- Two per rodless cylinder, 12,000 a year: one at each end of the aluminium neck that travels through the tube's slot.
- It keeps two strips apart, one passing above and one below, at up to 1 m/s.
- Heights are from the base plate, lengths forward from the neck's end face.
- Upper strip: thin steel, underside 39.6 high at the neck, falling at 12° to 37.3 at 11 mm forward.
- Lower strip: soft belt, top 27.5 high at the neck, curving into a 20° rise to 31.3 at 11 mm forward.
- The slot is 4.4 wide and the neck 3.6. The neck must never rub the slot wall.
- The neck's end face may be drilled. There is no room for a screw head.

Both strips rub this piece, and it also has to touch the slot before the neck does. Acetal slides on steel, urethane and anodised aluminium alike, and a mould gives the wedge in one shot.

The width follows from the slot: 4.0 mm leaves 0.2 a side, while the neck has 0.4, so the plastic meets the wall first.

Seen from the side it is a plough 11 mm long. The top slopes at 12°, 0.15 mm under the steel strip's line. The underside slopes at 20° and clears the belt by about 0.5 mm, and by 0.35 at the heel, where the belt bends level. Heel and nose have 1.5 mm radii, because a sharp corner would cut the belt.

A round peg, 2.09 mm in diameter and 4 long, presses into a 2 mm hole in the neck with 0.09 mm of interference. One peg alone would let it turn, but the two strips, above and below, hold it level.

CAD program (build123d, mm):

```python
"""Belt separator 25. A plough on the neck's end: the band slides over it and the belt under it, and the two keep its peg in the neck.

y runs forward from the middle of the neck, whose end face is at y = 30; z is the height from the base plate.
"""

from collections import namedtuple
from math import cos, radians, sqrt, tan
from types import SimpleNamespace
from build123d import *

Thread = namedtuple("Thread", "d pitch drill")
M3, M4, M5, M6 = Thread(3, 0.5, 2.5), Thread(4, 0.7, 3.3), Thread(5, 0.8, 4.2), Thread(6, 1, 5)
M2_5 = Thread(2.5, 0.45, 2.05)
RP_8, RP_16 = Thread(9.73, 0.907, 8.6), Thread(7.72, 0.907, 6.6)
SIZES = dict(
    bore=(25, 16),
    axis_z=(20, 14),
    dead_length=(220, 160),  # overall length less the stroke
    # Tube
    tube_w=(46, 32),
    tube_h=(38.5, 26),
    tube_floor=(0.8, 0.5),  # the tube clears the mounting face
    sole=((5, 14, 1.2), (3.5, 9.7, 0.8)),  # relief in the underside: from x, to x, depth
    foot_groove=((4, 3), (2.8, 2.2)),  # for side supports: lower edge, depth
    switch_groove=((21.5, 4.2, 3), (14.6, 4.2, 3)),  # for 4 mm round switches: height, diameter, mouth
    lead_groove=((15, 4.2, 3), (10, 2.4, 1.8)),
    shoulder=((26, 29.5), (18.2, 19.2)),  # height at the side and at the waist
    flange_w=(40, 28),
    flange_edge=(2.5, 1.5),
    undercut=(3, 2),  # 45 degree face for the adjuster's clamps
    land=(1.6, 1.5),
    recess_w=(15.4, 9.4),
    seat_z=(36.3, 24.4),  # the dust band lies here
    magnet_strip=((3, 1.2), (1.8, 1)),
    slot_w=(4.4, 3.4),
    slot_step=((3.2, 0.4, 1.5), (2.45, 0.2, 0.8)),  # half width, foot and roof above the bore
    slot_lead=((0.2, 0.5), (0.15, 0.3)),  # leads the belt's legs into the slot: width, height
    passage=((14.5, 10, 4.5), (9.5, 6.8, 3)),  # x, z, diameter
    tie_thread=(M4, M3),
    tie_length=(35, 25),
    tie_top=((13, 32), (9, 21.3)),
    tie_bottom_z=(4.3, 3.2),
    # Seal belt and dust band but for the band's width
    belt_w=(9.2, 6.6),
    belt_web=((1.6, 2), (1, 1.3)),  # thickness at the legs and at its crown
    belt_h=(2.8, 1.6),
    belt_leg=(0.8, 0.6),
    leg_tip=((0.3, 0.5), (0.3, 0.35)),  # taper: width, height
    belt_wave=((-8.2, 20, 25, 57), (-5.4, 20, 16, 42.5)),  # rise, angle, radius, reach
    band_w=(14.6, 8.6),
    band_wave=((8.6, 12, 50), (6, 12, 40)),  # rise, angle, radius
    band_tuck=(11, 9),  # length inside each head cover
    # Head cover
    cover_l=(30, 20),
    cover_w=(53, 37),
    cover_h=(39, 27),
    crown_h=(40.5, 28),
    crown_w=(26, 16),
    mount_x=(21, 15),
    mount_in=(7, 3.5),
    mount_d=(5.6, 3.5),
    mount_sink=((9, 5.5), (6, 3.5)),
    foot_thread=((M6, 9.5, 5), (M5, 10, 16.5)),  # mounting from below: thread, depth, y
    set_screw=((M3, 4), (M2_5, 3)),  # thread, length
    band_screw=((5.5, 5), (2.5, 5)),  # x, y
    belt_screws=((17, 25), (15,)),
    spigot_l=(9, 7),
    tunnel_drop=(1.2, 0.9),  # floor of the belt's tunnel under the top of the bore
    port=((RP_8, 7.5), (M5, 5)),  # thread, depth
    bottom_port=((RP_16, 7.5), (M5, 5)),
    port_y=(14, 10.3),
    port_z=((26, 9), (18, 6)),  # this end's chamber, the far chamber: fittings with 14 and 10 mm hexagons turn side by side
    gallery_z=(20, 15.5),
    end_port_x=(12, 8.5),
    bottom_port_x=(9, 6.5),
    duct_d=(4, 2.5),
    passage_ring=((5, 1.2), (3, 1)),
    pockets=(  # face, cover, two centres (x toward the ports, z or y), width, depth
        [("end", "both", (-12, 9), (-12, 22.5), 7.5, 10.5), ("end", "near", (11.5, 20), (12, 22.6), 7.5, 12), ("end", "far", (12, 9), (12, 22.5), 7.5, 12),
         ("end", "near", (-3, 11.2), (3, 11.2), 3.6, 18), ("end", "far", (-3, 11.2), (0.5, 11.2), 3.6, 18), ("end", "near", (10.5, 18), (14.3, 18), 4.4, 20),
         ("base", "both", (-20.5, 13.5), (-20.5, 14.5), 7, 31), ("base", "both", (-12, 5.2), (-8.6, 5.2), 6, 24),
         ("base", "near", (7, 4.6), (7, 7), 5.8, 15), ("base", "far", (7, 4.5), (7.5, 13), 5.8, 15), ("base", "far", (8, 11), (8, 13), 4.6, 19.5), ("base", "far", (21.2, 13), (21.2, 15), 6, 19),
         ("seat", "both", (12.3, 31.2), (14, 32.2), 6, 12), ("seat", "both", (-12.3, 31.2), (-14, 32.2), 6, 12), ("seat", "both", (17, 26.2), (18, 26.2), 4, 7),
         ("seat", "both", (17.8, 36.3), (18.3, 36.3), 2.4, 11), ("seat", "both", (-17.8, 36.3), (-18.3, 36.3), 2.4, 11), ("seat", "both", (-19, 17.5), (-18.5, 25), 6, 8),
         ("spigot", "both", (5.4, 25.2), (4.6, 25.9), 3.6, 15), ("spigot", "both", (-0.5, 12.5), (0.5, 12.5), 3.6, 15)],
        [("end", "both", (-8, 6), (-8, 14), 5.5, 5.5), ("end", "near", (7.2, 14.6), (8.2, 14.6), 4.4, 6.5), ("end", "far", (8, 6), (8, 14), 5.5, 6.4),
         ("base", "both", (-13.8, 4.5), (-13.8, 9.5), 5, 20), ("base", "both", (-7.5, 3.8), (-5.4, 3.8), 4.2, 16), ("base", "both", (5, 3.6), (5, 6), 3.6, 10),
         ("base", "far", (14.4, 4), (14.4, 9.5), 4.2, 9.5), ("end", "both", (-1.5, 9.5), (1.5, 9.5), 3.4, 10)]),
    # Air cushion
    boss_d=(8, 6),
    boss_bore=(4.2, 2.4),
    boss_l=(21, 17),
    boss_root=(9, 7.5),
    boss_ring=((5.8, 0.9), (3.8, 0.9)),
    bleed=((8, 2, 5), (5, 1.2, 2.8)),  # x, diameter, and the spot face that lets air past the piston's land
    needle_y=(4.5, 4),
    needle_body=((2.2, 7), (2, 5.6)),  # depths under the cover's side face
    needle_thread_end=(14, 11),
    needle_cone=((18.2, 23), (12, 16.5)),
    needle_seat=((20.5, 2), (14.6, 1.5)),  # depth, diameter
    # Table and yoke
    table_l=(110, 80),
    table_w=(42, 30),
    table_h=(54, 37),
    table_gap=(1, 0.8),
    load_holes=((30, 60, M5, 9), (20, 40, M4, 6)),
    bracket_hole=((46.7, M5, 9, 10, 2), (32.5, M4, 5, 6.5, 1)),  # floating bracket: height, thread, depth, counterbore
    top_cover_w=(19, 13),
    top_cover_h=(3.8, 3),
    channel_floor=(43.5, 29.2),
    neck_w=(3.6, 2.7),
    barrel=((23.5, 14, 60), (15, 8.5, 42)),  # outside, bore, length
    bearing=((10.5, 16, 40.6), (6.6, 10.4, 27.9)),  # from x, to x, top
    wiper_x=(19.1, 13.1),
    roller=((6, 7), (4, 4)),
    roller_pin=((3, 12), (1.5, 6)),
    separator_l=(11, 8),
    peg=((36.5, 2, 4), (24.3, 1.5, 3)),  # height, diameter, length
    # Piston
    head_l=(9, 7),
    stem_d=(18, 11.3),
    plug_l=(14, 10),
    cross_pin=((3, 22, 1.2), (2, 14, 1)),  # diameter, length, drop under the axis
    piston_seal=((19, 3.2), (12, 2.5)),  # bore, width
    cushion_seal=((12, 3), (9, 2.3)),  # outside, width
    wear_land=(7, 5.5),
    wear_lug=((3, 2), (3, 1.5)),  # keys the wear ring to the barrel: width, length
    magnet=((7, 6, 1.5), (5, 4, 1)),  # length, width, thickness
    # Table end cover
    end_screw=((15.5, 46.7, M4, 12), (11, 32.2, M3, 10)),
    end_sink=((9.3, 3), (6.2, 2)),
    spacer_d=(6, 4.6),
    centre_hole=(6, 4.3),
    key=((5, 20, 3), (4, 14, 4)),  # height, length, thickness
    scraper_ears=((18.4, 39.4, 42.4), (12, 26.8, 28.6)),  # width, underside, top
)
B25, B16 = (SimpleNamespace(**{name: pair[k] for name, pair in SIZES.items()}) for k in (0, 1))
OVERTRAVEL = 0.4  # at each end: the stroke's tolerance is +1.8/0
END_COVER_T = 6
BELT_GAP = 0.7
HEEL_GAP = 0.9
PLAY = 0.1  # on each side of a moulded piece
PRESS = 0.09  # interference of a moulded face, on the diameter
CAP_HEADS = {3: (5.5, 3, 2.5), 4: (7, 4, 3)}  # ISO 4762: diameter, height, key
for s in (B25, B16):
    s.radius = s.bore / 2
    s.bore_top = s.axis_z + s.radius
    s.lip_z = s.axis_z + sqrt(s.radius**2 - (s.belt_w / 2) ** 2)
    s.land_x = s.flange_w / 2 - s.land
    s.spigot_d = s.bore - 0.1
    s.piston_face = s.dead_length / 2 - s.cover_l - s.spigot_l - OVERTRAVEL
    s.head_back = s.piston_face - s.head_l
    s.yoke_l = s.table_l - 2 * END_COVER_T
    s.neck_end = s.barrel[2] / 2
    s.pin_y = s.neck_end - s.plug_l / 2
    s.roller_z = s.seat_z + s.band_wave[0] - s.roller[0] / 2
    s.ties = [(-s.tie_top[0], s.tie_top[1]), s.tie_top, (0, s.tie_bottom_z)]
    s.tie_sink = (CAP_HEADS[s.tie_thread.d][0] + 0.5, CAP_HEADS[s.tie_thread.d][1] + 0.4)
    s.duct_z = s.port_z[0] - (s.port[0].drill - s.duct_d) / 2 + 0.1
    s.magnet_y = s.head_back - s.magnet[0] / 2 - PLAY
    s.waist_r = s.radius - 0.55
IN = (0, -1, 0)


def slope(degrees):
    return tan(radians(degrees))


def across(y=0):
    """The cross-section plane at y: its sketches read (x, z)."""
    return Plane.XZ.offset(-y)


def wave_corners(wave):
    """Where the belt's slope meets its level run (knee) and its middle run (crest), from the table's centre."""
    rise, angle, radius, reach = wave
    knee = reach - radius * slope(angle / 2)
    return knee, knee - abs(rise) / slope(angle)


def wave_z(wave, y):
    """How far the belt's straight slope lies off its level run."""
    knee, crest = wave_corners(wave)
    return wave[0] * (knee - y) / (knee - crest)


def band_corners(s):
    """Where the band's slopes meet its level runs (knee, from the table's centre), and each other (apex, over its seat)."""
    rise, angle, radius = s.band_wave
    apex = rise + radius * (1 / cos(radians(angle)) - 1)
    return apex / slope(angle), apex


def band_z(s, y):
    """Height of the band's straight slope."""
    return s.seat_z + (band_corners(s)[0] - y) * slope(s.band_wave[1])


def outline(points, plane=Plane.XY, radius=0):
    with BuildSketch(plane) as sketch:
        with BuildLine():
            FilletPolyline(*points, radius=radius, close=True) if radius else Polyline(*points, close=True)
        make_face()
    return sketch.sketch


s = B25

back, nose, (peg_z, peg_d, peg_l) = s.neck_end, s.neck_end + s.separator_l, s.peg
over = lambda y: band_z(s, y) - 0.15
legs, (rise, angle, _, _) = s.bore_top + s.belt_h, s.belt_wave
heel_y, heel_z = wave_corners(s.belt_wave)[1] + (HEEL_GAP - BELT_GAP) / slope(angle), legs + rise + HEEL_GAP
with BuildPart() as separator:
    with BuildSketch(Plane.YZ) as side:
        add(outline([(back, heel_z), (heel_y, heel_z), (nose, legs + wave_z(s.belt_wave, nose) + BELT_GAP), (nose, over(nose)), (back, over(back))]))
        corners = side.vertices().group_by(Axis.X)
        fillet([*corners[1], *corners[2]], 1.5)
        fillet(side.vertices().group_by(Axis.X)[0], 0.3)
    extrude(amount=s.slot_w / 2 - 0.2, both=True)
    with BuildSketch(across(back)), Locations((0, peg_z)):
        Circle((peg_d + PRESS) / 2)
    extrude(amount=peg_l, dir=IN)
    chamfer(separator.faces().sort_by(Axis.Y)[0].edges(), 0.3)

result = separator.part
```
